This part ties two legs of a drone's landing gear together, so that they can't spread when the skids slide. The legs are 30 mm stainless 304 tube. At the tie's height their axes are 487 mm apart, and both lean 12 degrees toward each other going up, in the plane of the tie. The joints are permanent and closed all round.

Design for a pull of 450 N along the tie. It lives outdoors, in rain and mud. Slung cargo passes below and beside it, so keep it straight and no thicker than the legs. Two go on each drone, 40 a year.

The pull is small: a 25 x 1.5 mm tube has 111 mm² of section, so 450 N gives 4 MPa. The joint decides the size. At 25 mm the tube is narrower than the 30 mm leg, so its end wraps onto the leg's flanks and leaves room for a weld all round. Stainless 304 matches the legs and stays bare outdoors.

Each end is coped to a radius of 15.1 mm, which leaves 0.1 mm for fit-up, and the cope follows the leg's 12 degree lean. The tube is first sawn at the same lean, 8.5 mm short of the leg's axis. The coped flanks reach about that far, so the cutter has little more to remove than the cope itself.

Both ends are closed by welding. A 4 mm hole in the underside at mid-length lets the hot air out, and later drains the tube.

The model, in CadQuery:

```python
"""Brace. It lies along x, with y up; the origin is on its axis at mid-length."""

import math
import cadquery as cq

GEAR_D, BRACE_D, GEAR_WALL, WELD_GAP = 30, 25, 1.5, 0.1
SKID_Y = 302
LEG_LEAN = 12
BRACE_Z = 290
VENT_D = 4
LEAN = math.radians(LEG_LEAN)
BRACE_Y = SKID_Y - (BRACE_Z - GEAR_D / 2) * math.tan(LEAN)
BOTH = (-1, 1)


def make_brace():
    brace = (
        cq.Workplane("YZ")
        .circle(BRACE_D / 2)
        .circle(BRACE_D / 2 - GEAR_WALL)
        .extrude(BRACE_Y, both=True)
    )
    for s in BOTH:
        leg = cq.Plane(
            origin=(s * BRACE_Y, 0, 0),
            xDir=(0, 0, 1),
            normal=(-s * math.sin(LEAN), math.cos(LEAN), 0),
        )
        brace = brace.cut(
            cq.Workplane(leg).circle(GEAR_D / 2 + WELD_GAP).extrude(GEAR_D, both=True)
        )
    # vent for welding
    vent = cq.Workplane("XZ", origin=(0, -BRACE_D / 2, 0)).circle(VENT_D / 2).extrude(-4)
    return brace.cut(vent)


result = make_brace()
```
